Please design the slide that turns cam lift into piston stroke in our twin-piston pump; two a pump, 400 a year. It pushes with 404 N over 5 mm, up to 130 strokes a minute.

Distances run forward from the camshaft's axis.

- Roller: bearing 6 x 19 x 6 with a 0.5 mm shim beside it, on a 6 mm pin pressed into the slide. Its axis moves from 25 to 30. The pin's end runs in a slot of the frame and stops rotation.
- Cam: at least 2.5 mm must stay free between it and the slide. Its surface lies 15.5 from the axis at rest and 20.5 at full advance. Midway through the return, with the roller's axis at 27.5, its sloping flank reaches 18.2.
- Bushes: 16 mm bore, at 44 to 60 and 97.5 to 113.5.
- Return spring: 27 mm outside, 23 inside, seated at 100 and 30 long at full advance.
- Piston: base flange 8 x 3 mm, held by a screwed gland M10 x 1, 12 long under its head. At full advance the slide must end by 116.

Two plain bushes guide this part for millions of strokes, so it wants a hard, round, ground surface. I turn it from pre-hardened 42CrMo4, mill the fork, ream the eye and grind both running lengths to 15.97 mm. No heat treatment follows, so nothing warps.

It is 92.7 mm long. The roller's eye is 86 mm from the front end and 6.7 mm from the rear one, which leaves 2.8 mm to the cam at both ends of the stroke. Midway through the return the flank comes closer, and 27.5 - 6.7 - 18.2 = 2.6 mm stays free. With 7 mm behind the eye, the ends of the stroke would still keep 2.5 mm, but midway only 2.3 mm would be left, 0.2 mm too little. The fork's slot is 7 mm wide, for the 6 mm roller and its shim. It starts 75 mm from the front, so it stays behind the rear bush over the whole stroke and no slot edge rubs in the bronze. Each cheek is 4.5 mm thick; the pin bears with 404 / (2 x 4.5 x 6), about 7.5 MPa.

A collar 27 mm across takes the spring, and a 22 mm step before it centres the coil. At rest the collar stops 1 mm short of the rear bush.

The front socket is 15.05 mm deep. Gland and flange take 15, so the piston keeps 0.05 mm of play and can find its seal's axis.

CAD program (build123d, mm):

```python
"""The slide. z runs backward from its front end, toward the camshaft; at full advance z = 0 lies 116 forward of the camshaft's axis."""

import math
from typing import NamedTuple
from build123d import *

UP = (0, 0, 1)
LEFT = (-1, 0, 0)
RIGHT = (1, 0, 0)
BACK = (0, 1, 0)
CUT = Mode.SUBTRACT
PORT_DEPTH = 6.7
FERRULE_D = 3.4
FERRULE_ANGLE = 40
TUBE_POCKET = (1.65, 2)
FERRULE_NOSE = 2  # the cone ends here, in a step to the pocket
FERRULE_SLOPE = 2 * math.tan(math.radians(FERRULE_ANGLE / 2))
FERRULE_CONE = (FERRULE_D - FERRULE_NOSE) / FERRULE_SLOPE
PORT_FLOOR = PORT_DEPTH + (FERRULE_D - TUBE_POCKET[0]) / FERRULE_SLOPE + TUBE_POCKET[1]
CARRIER_D = 16
BUSH_D = 22
CARRIER_LENGTH = 92.7  # ends 6.7 behind the roller's axis, clear of the cam's flank midway through the return
COLLAR = (27, 46, 50)
ROLLER_AT = 86
FORK = (7, 75)
GLAND_THREAD = 10
GLAND_LENGTH = 12
HOLDER_FLANGE = 3
ROLLER_PIN = (6, 35)
SPRING_SEAT = 2.5


def at(x, y, z, way=UP, turn=0):
    """A place whose +z points along way."""
    return Plane((x, y, z), BACK if way[0] else RIGHT, way).location * Rot(0, 0, turn)


def block(x, y, z, mode=Mode.ADD):
    """A box between the given pairs of coordinates."""
    with Locations((sum(x) / 2, sum(y) / 2, sum(z) / 2)):
        Box(*(abs(b - a) for a, b in (x, y, z)), mode=mode)


def about(half, middle=0):
    return middle - half, middle + half


def rod(d, z0, z1, place=Location(), mode=Mode.ADD):
    with Locations(place * Pos(0, 0, (z0 + z1) / 2)):
        Cylinder(d / 2, abs(z1 - z0), mode=mode)


def spin(profile, mode=Mode.ADD):
    """Revolves a list of (diameter, z) about z."""
    with BuildSketch(Plane.XZ) as section:
        with BuildLine():
            Polyline([(d / 2, z) for d, z in profile], close=True)
        make_face()
    revolve(section.sketch, Axis.Z, mode=mode)


def solid_of(profile):
    """A turned outline closed over the axis."""
    return [(0, profile[0][1]), *profile, (0, profile[-1][1])]


REAM_SHORT = 0.6


class Bore(NamedTuple):
    """A hole that starts at a point and runs along way; kind is drill, flat (flat floor), cone (a ferrule's seat) or ream."""

    at: tuple
    way: tuple
    d: float
    depth: float
    kind: str = "drill"
    thread: float = 0
    pitch: float = 0
    full: float = 0


def drill(bores):
    for bore in bores:
        rod(bore.d, 0, bore.depth, at(*bore.at, bore.way), CUT)
        if bore.kind == "ream":  # the drill goes further than the reamer
            rod(bore.d - 0.2, 0, bore.depth + REAM_SHORT, at(*bore.at, bore.way), CUT)
        if bore.kind == "cone":
            with Locations(at(*bore.at, bore.way) * Pos(0, 0, bore.depth + FERRULE_CONE / 2)):
                Cone(FERRULE_D / 2, FERRULE_NOSE / 2, FERRULE_CONE, mode=CUT)
            rod(TUBE_POCKET[0], 0, PORT_FLOOR, at(*bore.at, bore.way), CUT)
        if bore.thread:
            rod(bore.thread, 0, bore.full, at(*bore.at, bore.way), CUT)


CARRIER_RUN = CARRIER_D - 0.03
CARRIER_PROFILE = [
    (CARRIER_RUN - 1, 0), (CARRIER_RUN, 0.5), (CARRIER_RUN, COLLAR[1] - SPRING_SEAT), (BUSH_D, COLLAR[1] - SPRING_SEAT), (BUSH_D, COLLAR[1]), (COLLAR[0], COLLAR[1]),
    (COLLAR[0], COLLAR[2]), (CARRIER_RUN, COLLAR[2]), (CARRIER_RUN, CARRIER_LENGTH - 0.5), (CARRIER_RUN - 1, CARRIER_LENGTH),
]
CARRIER_SOCKET = Bore((0, 0, 0), UP, GLAND_THREAD - 1, GLAND_LENGTH + HOLDER_FLANGE + 0.05, "flat", GLAND_THREAD, 1, GLAND_LENGTH + 1.5)
CARRIER_EYE = Bore((CARRIER_D / 2, 0, ROLLER_AT), LEFT, ROLLER_PIN[0] - 0.02, CARRIER_D, "ream")

with BuildPart() as carrier:
    spin(solid_of(CARRIER_PROFILE))
    block(about(FORK[0] / 2), about(CARRIER_D), (FORK[1], CARRIER_LENGTH), CUT)
    drill([CARRIER_SOCKET, CARRIER_EYE])

result = carrier.part
```
